Two quarter-turn latches lock a starter unit into its cabinet, and each has a stud that a fitter turns from the front with a screwdriver. Measured forward from the front face of a 2 mm steel lug with a 6.2 mm bore, a pawl lies from 0 to 3 mm and must turn with the stud by a 6.2 mm bore with flats 4.8 mm apart; a spring of 7 mm bore and 9 mm outside fills 3 to 20 mm and pushes the stud forward with 20 N; and an E-clip 0.7 mm thick, for a 4 mm groove, bears on the lug's back. Turning takes about 0.1 N m, a pull on the locked unit can tip the pawl and press the stud forward with 270 N, and 6,000 studs are needed a year.

Everything on this stud is round except the flats and the screwdriver slot, so it is turned from free-cutting bar and then milled. Zinc plating protects it.

The 6 mm shank runs in the lug's 6.2 mm bore. Its flats are 4.6 mm apart, 0.1 mm a side less than the pawl's, and run out through the tail because the pawl slides on from that end. They stop 4 mm ahead of the lug, 1 mm past the pawl. The full round beyond them is a shoulder that a tipped pawl meets.

The clip groove is 0.75 mm wide for a 0.7 mm clip, and at 4 mm diameter it is the weakest section: 270 / 12.6 = 21 MPa, which is low for any steel.

The head is 12 mm across, so it backs the whole 9 mm spring. It is 5 mm high and has a slot 1.5 mm wide and 2.5 mm deep.

The model, in FreeCAD:

```python
"""Latch stud."""

import FreeCAD as App
import Part
from FreeCAD import Vector

SHEET = 2
STUD_D, STUD_FLATS, STUD_TAIL, STUD_NECK, STUD_HEAD = 6, 4.6, 7, 20, (12, 5)
PAWL_T = 3
STUD_CHAMFER, STUD_SLOT, FLATS_END = 0.6, (1.5, 2.5), PAWL_T + 1
CLIP_GROOVE = 4
CLIP_T = 0.7
CLIP_PLAY = 0.05


def disc(d, start, end):
    """A cylinder on the Z axis between two heights."""
    return Part.makeCylinder(d / 2, end - start, Vector(0, 0, start))


def box(x0, x1, y0, y1, z0, z1):
    return Part.makeBox(x1 - x0, y1 - y0, z1 - z0, Vector(x0, y0, z0))


across, high = STUD_HEAD
top = STUD_NECK + high

stud = disc(STUD_D, -STUD_TAIL, STUD_NECK).fuse(disc(across, STUD_NECK, top)).removeSplitter()
ends = [e for e in stud.Edges
        if abs(e.CenterOfMass.z + STUD_TAIL) < 1e-4 or abs(e.CenterOfMass.z - top) < 1e-4]
stud = stud.makeChamfer(STUD_CHAMFER, ends)

groove = disc(STUD_D + 1, -SHEET - CLIP_T, CLIP_PLAY - SHEET).cut(
    disc(CLIP_GROOVE, -SHEET - CLIP_T, CLIP_PLAY - SHEET))
stud = stud.cut(groove)

for y0, y1 in ((STUD_FLATS / 2, STUD_D), (-STUD_D, -STUD_FLATS / 2)):
    stud = stud.cut(box(-STUD_D, STUD_D, y0, y1, -STUD_TAIL, FLATS_END))

stud = stud.cut(box(-across, across, -STUD_SLOT[0] / 2, STUD_SLOT[0] / 2, top - STUD_SLOT[1], top))

result = stud.removeSplitter()
Part.show(result)
```
